Two machined pieces are located on each other by a round 6 mm dowel and, some way off, this second pin. The dowel fixes the position; this pin may only stop rotation. It must not jam when the distance between the holes is off by up to 0.09 mm either way.

One end is pressed for good into a reamed 5.98 hole, at least 15 deep. The other enters a 6.02 hole, which is blind and 12 deep in some joints and goes through a wall of 10 mm or more in others. Sideways, across the line between the two pins, total play must stay below 0.06 mm. Screws carry all working loads. The joint is opened rarely, if ever. We use 600 a year, in dry indoor machines.

A second round pin of 6.00 would allow only 0.01 mm of error either way in the distance, so the head is relieved. It is turned to 5.97, then four flanks are milled at 30 degrees until two lands about 1 mm wide remain. Set across the line between the pins, the lands leave 6.02 - 5.97 = 0.05 mm of play sideways. Along the line the head can shift about 0.13 mm each way before a land's edge touches, which covers the 0.09.

The shank is ground to 6.00, so it presses into the 5.98 hole with 0.02 of interference. Shank and head are each 10 long, which stays clear of both hole bottoms. Chamfers of 0.5 lead both ends in.

C45 is left unhardened: the pin is fitted once and carries no working load.

The model, in build123d:

```python
"""Diamond pin. The shank lies below the origin, the head above it"""

import math
from build123d import *

PX, PY, PZ = Vector(1, 0, 0), Vector(0, 1, 0), Vector(0, 0, 1)
KEEP = Mode.INTERSECT
DOWEL = 6
DOWEL_L = 20
DIAMOND, DIAMOND_LAND, DIAMOND_FLANK, DIAMOND_CHAMFER = 5.97, 1, 30, 0.5


def outline(corners):
    """A face through corners (u, v) or (u, v, radius)."""
    with BuildSketch() as sketch:
        Polygon(*[c[:2] for c in corners], align=None)
        for u, v, *radius in corners:
            if radius and radius[0]:
                fillet(sketch.vertices().sort_by_distance((u, v, 0))[0], radius[0])
    return sketch.sketch


SKETCH_PLANES = {"X": (Plane.YZ, PX), "Y": (Plane.XZ, PY), "Z": (Plane.XY, PZ)}


def prism(axis, sketch, span, mode=Mode.ADD):
    """Extrudes a sketch along X (drawn in y, z), Y (x, z) or Z (x, y) between two coordinates."""
    plane, way = SKETCH_PLANES[axis]
    extrude(Pos(way * min(span)) * (plane * sketch), abs(span[1] - span[0]), way, mode=mode)


def turned(profile, mode=Mode.ADD):
    """Revolves corners (r, z) or (r, z, radius) about Z."""
    revolve(Plane.XZ * outline(profile), Axis.Z, mode=mode)


def diamond():
    """The flanks of a diamond pin's head; they run on past its lands, which face along X."""
    head, slope = DIAMOND / 2, math.tan(math.radians(DIAMOND_FLANK))
    ridge = DIAMOND_LAND / 2 + head * slope
    return outline([(-ridge / slope, 0), (0, -ridge), (ridge / slope, 0), (0, ridge)])


half, shank, head, lead = DOWEL_L / 2, DOWEL / 2, DIAMOND / 2, DIAMOND_CHAMFER
with BuildPart() as pin:
    turned([(0, 0), (head, 0), (head, half - lead), (head - lead, half), (0, half)])
    prism("Z", diamond(), (0, half), KEEP)
    turned([(0, -half), (shank - lead, -half), (shank, lead - half), (shank, 0), (0, 0)])

result = pin.part
```
